Four lines come up through the middle of a robot joint, go to its circuit board and leave over the board's edge. The joint turns by ±180°, and none of that twist may reach the plugs. The part that grips the lines lies in a 5 mm gap between the encoder and the board. It goes in through the housing's mouth, which in the smallest of these joints is open to 63 mm from the joint's axis. Three hexagonal posts, 5.5 mm across flats, cross the gap at 46 mm from the axis, at 60, 180 and 300°. In the middle the lines sit in a slit rubber grommet, Ø32.2 when free, which must be squeezed to about Ø31. The board's edge is a flat at x = 44 mm. Past it the lines run down at (50, 12), (48, 22) and (50, −12), each Ø6, and at (54, 0), Ø4. They must go in from the side. Each robot has three such joints, so 600 a year.

Two grips are needed, one at the centre and one at the board's edge, joined by something that cannot turn. The three posts give that: arms 10 mm wide and 2 mm thick reach out to them, with Ø6.6 holes that slip over the hexagons' corners (6.35 mm).

The centre is a collar with a Ø31 bore, a 1.8 mm wall and a small lead-in. Pressing the grommet in squeezes it by 4 % onto its four lines.

At the edge stands a comb with a hole for each line at its own diameter. Each hole opens outward through a mouth 0.7 of the line's diameter wide, so the line snaps in from the side and stays. The Ø4 line lies farthest out and sets the comb's rim. If the rim lay only the collar's 1.8 mm past the middle of that hole, the lips of its mouth would thin to 0.35 mm, and powder printing needs about 0.8 mm. So it lies 2.5 mm past it, 56.5 mm from the axis, which gives these lips 1 mm. That leaves 6.5 mm to the edge of the smallest housing's mouth, so a Ø6 line still passes between comb and housing. Collar and comb are 4.8 mm high, which uses the gap and leaves 0.2 mm of play.

PA12 suits it: tough enough for the snaps, and it insulates next to a board. Printing from powder needs no tool, and makes thin arms, collar and open comb in one piece.

CAD program (build123d, mm):

```python
"""Arm harness carrier."""

import math
from types import SimpleNamespace
from build123d import *

CLEAR = {3: 3.4, 4: 4.5, 5: 5.5, 6: 6.6, 8: 9, 10: 11, 12: 13.5}
EDGE = 0.5  # lead-in chamfer of turned and bored edges
ARM_CORE = SimpleNamespace(
    name="Arm", journal=45, bearing_d=58, seal_d=55, shaft_bore=33, rotor_seat=49, flats=42, sleeve_d=30, sleeve_wall=2, guide_d=37, sleeve_cord=1.5,
    brake_d=80, brake_h=20, post_circle=92, lead_r=44, lead_d=4.5, ring_d=(41, 58), board_d=120, board_flats=(44, -55), lead_way=(-54, 18),
    bridge=(-4, -26.1), phase_pitch=14.5, phase_y=-48.2, lug_h=9, power_d=6, plug_h=10, brake_plug=(-40, 28), reader_plug=(-62, 2),
    terminals={"plus": (-8, 44), "minus": (10, 44), "wrist": (-33, 44)}, sockets={"sleeve": (-30, 10), "branch": (29, 2)},
    lanes={"plus": (-2.5, 4.5), "minus": (4.5, 3), "control": (-4.5, -2.5), "air": (2.5, -4.5)},
    drops={"plus": (50, 12), "minus": (48, 22), "control": (54, 0), "air": (50, -12)},
    turns={"plus": 14.5, "minus": 21, "control": 9, "air": 3.5}, sink=0, turn_end=[(84, -42)])
POST_ANGLES = (60, 180, 300)
CARRIER_T = 2
CARRIER_H = 4.8
CARRIER_ARM = 10
CARRIER_WALL = 1.8
COMB_LAND = 6
COMB_RIM = 2.5  # past the middle of the farthest line, so that the lips of its mouth are 1 thick
COMB_MOUTH = 0.7
AIR_TUBE = 6
CONTROL_D = 4
LOW, HIGH = (Align.CENTER, Align.CENTER, Align.MIN), (Align.CENTER, Align.CENTER, Align.MAX)
Z = Vector(0, 0, 1)


def frame(origin, x_dir, z_dir):
    return Plane(origin, x_dir, z_dir).location


def polar(radius, angle):
    return radius * math.cos(math.radians(angle)), radius * math.sin(math.radians(angle))


def block(x, y, z, mode=Mode.ADD):
    """A box between two values on each axis."""
    with Locations(tuple(sum(pair) / 2 for pair in (x, y, z))):
        Box(*(abs(b - a) for a, b in (x, y, z)), mode=mode)


def drill(places, diameter, depth):
    """Holes that go down from their places."""
    with Locations(*places):
        Cylinder(diameter / 2, depth, align=HIGH, mode=Mode.SUBTRACT)


def post_places(core, z):
    return [(*polar(core.post_circle / 2, angle), z) for angle in POST_ANGLES]


def grip_seat(core):
    return core.sleeve_d + 1


def line_sizes(core):
    return {"plus": core.power_d, "minus": core.power_d, "control": CONTROL_D, "air": AIR_TUBE}


core = ARM_CORE

xs, ys = zip(*core.drops.values())
reach, sizes = max(map(math.hypot, xs, ys)) + COMB_RIM, line_sizes(core)
across = (min(ys) - COMB_LAND, max(ys) + COMB_LAND)
with BuildPart() as part:
    block((0, reach), across, (0, CARRIER_T))
    block((core.board_flats[0] - 1, reach), across, (0, CARRIER_H))
    Cylinder(reach, CARRIER_H, align=LOW, mode=Mode.INTERSECT)
    with BuildSketch():
        with PolarLocations(core.post_circle / 4, len(POST_ANGLES), POST_ANGLES[0]):
            SlotCenterToCenter(core.post_circle / 2, CARRIER_ARM)
    extrude(amount=CARRIER_T)
    Cylinder(grip_seat(core) / 2 + CARRIER_WALL, CARRIER_H, align=LOW)
    drill([(0, 0, CARRIER_H)], grip_seat(core), CARRIER_H)
    with Locations((0, 0, CARRIER_H)):
        Cone(grip_seat(core) / 2, grip_seat(core) / 2 + EDGE, EDGE, align=HIGH, mode=Mode.SUBTRACT)
    drill(post_places(core, CARRIER_T), CLEAR[6], CARRIER_T)
    for line, (x, y) in core.drops.items():
        drill([(x, y, CARRIER_H)], sizes[line], CARRIER_H)
        with Locations(frame((x, y, 0), (x, y, 0), Z)):
            Box(COMB_LAND, COMB_MOUTH * sizes[line], CARRIER_H, align=(Align.MIN, Align.CENTER, Align.MIN), mode=Mode.SUBTRACT)

result = part.part
```
